- First gear of the drive to a robot vacuum cleaner's wheel, fixed on the motor's shaft.
- Shaft: 2 mm, knurled. Measured from the motor's face, it is free between 2.0 and 6.9 mm, where it ends.
- It drives a nylon wheel with 32 teeth, module 0.5, 20° pressure angle and a profile shift of -0.3. That wheel stands at 11 mm centres, with its teeth between 2.55 and 6.35 mm from the motor's face.
- The first stage must reduce by about 2.7 to 1.
- Up to 6,000 rpm; 2.5 mN m in normal running and 6 mN m at the peak.
- Greased once, inside a closed case.
- 200,000 a year.

With 32 teeth on the wheel, a reduction of 2.7 asks for 12 on the pinion. That few teeth at 20° would be undercut at the root unless the profile is shifted by about (17 - 12)/17 = 0.29, so I use +0.3. It cancels the wheel's -0.3 and keeps the centres at 11 mm.

The peak torque puts 6 / 3 = 2 N on a tooth, which a moulded gear carries easily. Acetal runs well against nylon with little grease.

The gear is 4.2 mm long, so it covers the wheel's whole face and still ends just short of the shaft's tip. Its bore is 1.94 mm, a light press on the knurled shaft. About 1.5 mm of material remains between bore and tooth root, so the press doesn't split it.

The part in CadQuery (millimetres):

```python
"""Wheel pinion. z = 0 is its end toward the motor, 2.55 mm from the motor's face."""

import math
import cadquery as cq

PINION = (0.5, 12, 0.3)
BACKLASH = 0.16  # of a module
FACE = 3.8


def polar(at, r, turn):
    return at[0] + r * math.cos(math.radians(turn)), at[1] + r * math.sin(math.radians(turn))


def tip_radius(gear):
    module, teeth, shift = gear
    return module * (teeth / 2 + 1 + shift)


def teeth(gear):
    """Involute outline at 20 degrees, with a tooth on +x."""
    module, count, shift = gear
    pressure, pitch = math.radians(20), module * count / 2
    base, tip, root = pitch * math.cos(pressure), tip_radius(gear), pitch - module * (1.25 - shift)
    involute = lambda a: math.tan(a) - a
    half = lambda r: math.degrees((math.pi / 2 + 2 * shift * math.tan(pressure) - BACKLASH / 2) / count + involute(pressure) - involute(math.acos(min(base / r, 1))))
    radii = (base, (base + tip) / 2, tip)
    outline = cq.Workplane("XY").moveTo(*polar((0, 0), base, -half(base)))
    for k in range(count):
        turn = 360 * k / count
        rise, fall = ([polar((0, 0), r, turn + way * half(r)) for r in radii] for way in (-1, 1))
        following = turn + 360 / count - half(base)
        outline = (
            outline.threePointArc(rise[1], rise[2])
            .lineTo(*fall[2])
            .threePointArc(fall[1], fall[0])
            .lineTo(*polar((0, 0), root, turn + half(base)))
            .lineTo(*polar((0, 0), root, following))
            .lineTo(*polar((0, 0), base, following))
        )
    return outline.close()


def make_pinion(gear, shaft):
    return (
        teeth(gear)
        .extrude(FACE + 0.4)
        .faces(">Z")
        .workplane(origin=(0, 0, 0))
        .hole(shaft - 2 * 0.03)
    )


result = make_pinion(PINION, 2)
```
